This shaft carries and turns the lifting wheel of a screw feeder at 8.75 rpm with 2.5 N m, 7 in a jam, 400 a year, in a dry machine whose screws must stay free of oil. Measured back from the rear face of the wheel's 3 mm disc, a hub with a 12 mm bore runs from −3 to 14 mm and has an M5 set screw at 7 mm; two 6001 bearings with a spacer fill 16 to 40 mm, their inner rings 17 mm across; a gear with a 12 mm bore and a 4 mm key fills 40 to 67 mm and needs holding at its rear; and the cabinet's rear panel is at 74 mm. The full wheel weighs 25 N, centred 20 mm ahead of the datum, and its place along the axis matters, because a rail ends 1 mm from its disc.

Bearings, hub and gear all have 12 mm bores, so the shaft is 12 mm along its length, with one collar. Stress doesn't ask for more: even on the 9.5 mm core left under the keyway, a jam's 7 N m gives 42 MPa. Stainless 303 turns cleanly and needs neither coat nor oil against rust.

The collar, 16 mm across and 2 mm wide, sets the wheel's place. The hub stops on its front, the front bearing on its back. It touches only the inner ring.

Both bearing seats are turned to 12 k5 in one holding, for a press fit. Either side of them the shaft is 11.98 mm, so that hub and gear slide on by hand.

A flat 0.5 mm deep takes the hub's set screw, which could slip on a round shaft. The keyway is 25 mm long and 2.5 mm deep. A circlip groove at 67 mm holds the gear.

The part in CadQuery (millimetres):

```python
"""Wheel shaft. z = 0 at the wheel's back, rising to the rear; bearing seats 12 k5."""

import cadquery as cq

UP = (0, 0, 1)
BACK = (0, 1, 0)
WHEEL_Y = 374
DISC_T = 3
HUB_L = 14
SHAFT_D, SHAFT_COLLAR, SHAFT_FLAT, SHAFT_END = 12, 16, 0.5, 444
FLAT_L, CIRCLIP_GROOVE = 10, (11.5, 1.1)  # DIN 471
HOUSING_Y = 390
HOUSING_L = 24
GEAR_END = 441
KEY = 4
KEY_L = 25
KEY_DEPTH = 2.5
KEY_Y = 427.5

r, collar, seats, groove, end = SHAFT_D / 2, HOUSING_Y - WHEEL_Y, HOUSING_Y + HOUSING_L - WHEEL_Y, GEAR_END - WHEEL_Y, SHAFT_END - WHEEL_Y
slip, (root, width) = r - 0.01, CIRCLIP_GROOVE

shaft = (
    cq.Workplane("XZ")
    .polyline([
        (0, -DISC_T), (slip, -DISC_T), (slip, HUB_L), (SHAFT_COLLAR / 2, HUB_L), (SHAFT_COLLAR / 2, collar), (r, collar), (r, seats), (slip, seats),
        (slip, groove), (root / 2, groove), (root / 2, groove + width), (slip, groove + width), (slip, end), (0, end),
    ])
    .close()
    .revolve(360, (0, 0, 0), (0, 1, 0))
    .faces("<Z or >Z")
    .edges()
    .chamfer(0.5)
)

flat = cq.Workplane("XY", origin=(0, r - SHAFT_FLAT / 2, HUB_L / 2)).box(SHAFT_D, SHAFT_FLAT, FLAT_L)

keyway = (
    cq.Workplane(cq.Plane(origin=(0, r, KEY_Y - WHEEL_Y), xDir=UP, normal=BACK))
    .slot2D(KEY_L, KEY)
    .extrude(-KEY_DEPTH)
)

result = shaft.cut(flat).cut(keyway)
```
